Between a motor and its planetary gearbox we need one piece that locates the rotor and passes the stator's torque on. Take the ring gear's face as zero and measure toward the motor.

The stator's face is at 16 mm. Stator and ring gear both have three keyways at 120°, 4 mm wide, with floors at radius 19.8 mm. The torque between them is 0.24 N m and reverses. Everything sits in a 42 mm casing bore and is clamped endwise.

The rotor's bearing, 19 mm outside, lies from 2 to 8 mm and takes 25 N toward the gears. A pinion 12.1 mm across stands on the gear side. Winding insulation 38 mm across reaches back from the stator to 7.1 mm; the coils themselves stop at 11 mm.

A steel washer, 17 × 24 × 1.5 mm, lies on the gear-side face and needs centring; planets run against it. Greased, up to 105 °C. 100,000 a year.

This bearing fixes the rotor's place, so its seat is 18.96 mm, 0.04 mm tight, with a 2 mm web that takes the 25 N. A 14 mm hole through the piece clears the pinion.

Torque passes by shape. Three lugs, 3.9 mm wide and 3 mm long, stand on each end and enter stator and ring gear. Each carries 240 / (3 × 20.45) = 4 N, little enough for glass-filled PBT. The lugs on the stator side are chamfered by 0.5 mm so that they find their keyways. At 4 mm wide, with inner faces at radius 19.8 mm, all six lugs would fill their keyways in width and down to the floor, with no play for moulding tolerance, and many would jam. So they are 0.1 mm narrower than the keyways, and their inner faces, at radius 20 mm, clear the floors by 0.2 mm.

A spigot 16.5 mm across centres the washer. At 1.2 mm high it stays below the washer's face and away from the planets.

The skirt, 42.04 mm outside, centres the piece in the casing and opens to 38.3 mm round the insulation. Six ribs brace the seat. Injection moulding to finished size leaves nothing to machine.

The part in CadQuery (millimetres):

```python
"""Front bracket."""

from math import radians, tan
import cadquery as cq

PRESS = 0.04
SLIP = 0.05
PLAY = 0.3
WALL, RIB, RIBS, DRAFT, EDGE, LEAD_IN, ROOT_R = 2.2, 1.5, 6, 1, 0.5, 1.5, 0.8
SLOPE = tan(radians(DRAFT))
ROTOR_D = 19
ROTOR_W = 6
FRONT_SEAT = ROTOR_D - PRESS
THRUST_BORE = 17
THRUST_T = 1.5
CASING_BORE = 42
POCKET_Z = 6
LUGS, LUG_L, LUG_W, LUG_R = 3, 3, 3.9, 20  # lugs key the bracket to stator and ring gear, with play in keyways 4 wide at radius 19.8
BORE_BREAK = 0.3
RIM_H = 7.5
BOARD_D = 38
BOARD_T = 1.6
FRONT_L = 16
WEB = 2
BRACKET_LIP = 14
SPIGOT_D = THRUST_BORE - EDGE
SPIGOT_H = THRUST_T - PLAY


def half_section(*points):
    """A profile of (radius, z) points, to revolve."""
    return cq.Workplane("XZ").polyline(points).close()


def lugs(z):
    plan = cq.Workplane("XY", origin=(0, 0, z))
    keys = plan.polarArray(LUG_R + LUG_W / 2, 0, 360, LUGS).rect(LUG_W, LUG_W).extrude(LUG_L, both=True)
    envelope = cq.Workplane("XY", origin=(0, 0, z)).circle(CASING_BORE / 2 - 2 * SLIP).extrude(LUG_L, both=True)
    return keys.intersect(envelope)


def ribs(inner, outer, z, height):
    return (
        cq.Workplane("XY", origin=(0, 0, z))
        .polarArray((inner + outer) / 2, 0, 360, RIBS)
        .rect(outer - inner, RIB)
        .extrude(height, taper=DRAFT)
    )


def bracket(length, seat, depth):
    """A rotor bearing's seat, with a skirt that stands on the stator and a ledge that clears the winding insulation."""
    outer, bore, mouth, ledge = (CASING_BORE + PRESS) / 2, seat / 2, BOARD_D / 2 + 0.15, length - RIM_H - BOARD_T - EDGE
    return (
        half_section(
            (BRACKET_LIP / 2, 0), (outer - EDGE, 0), (outer, 2 * EDGE), (outer, length - LEAD_IN), (outer - PLAY, length),
            (mouth + (length - ledge) * SLOPE, length), (mouth, ledge), (mouth - 0.7, ledge), (mouth - 0.7 - ledge * SLOPE, WEB), (bore + WALL, WEB),
            (bore + WALL - depth * SLOPE, WEB + depth), (bore + BORE_BREAK, WEB + depth), (bore, WEB + depth - EDGE),
            (bore, WEB), (BRACKET_LIP / 2, WEB))
        .revolve(360, (0, 0, 0), (0, 1, 0))
        .edges("%CIRCLE")
        .filter(lambda e: abs(e.Center().z - WEB) < 0.1 and e.radius() > bore + EDGE)
        .fillet(ROOT_R)
        .union(ribs(bore + WALL / 2, outer - WALL / 2, WEB, POCKET_Z - WEB))
        .union(lugs(length))
    )


piece = bracket(FRONT_L, FRONT_SEAT, ROTOR_W + EDGE)
piece = piece.faces(">Z").edges("%LINE").chamfer(EDGE)  # leads the lugs into the stator
piece = piece.union(lugs(0))

# the thrust washer's spigot
spigot = cq.Workplane("XY").circle(SPIGOT_D / 2).circle(BRACKET_LIP / 2).extrude(-SPIGOT_H)

result = piece.union(spigot)
```
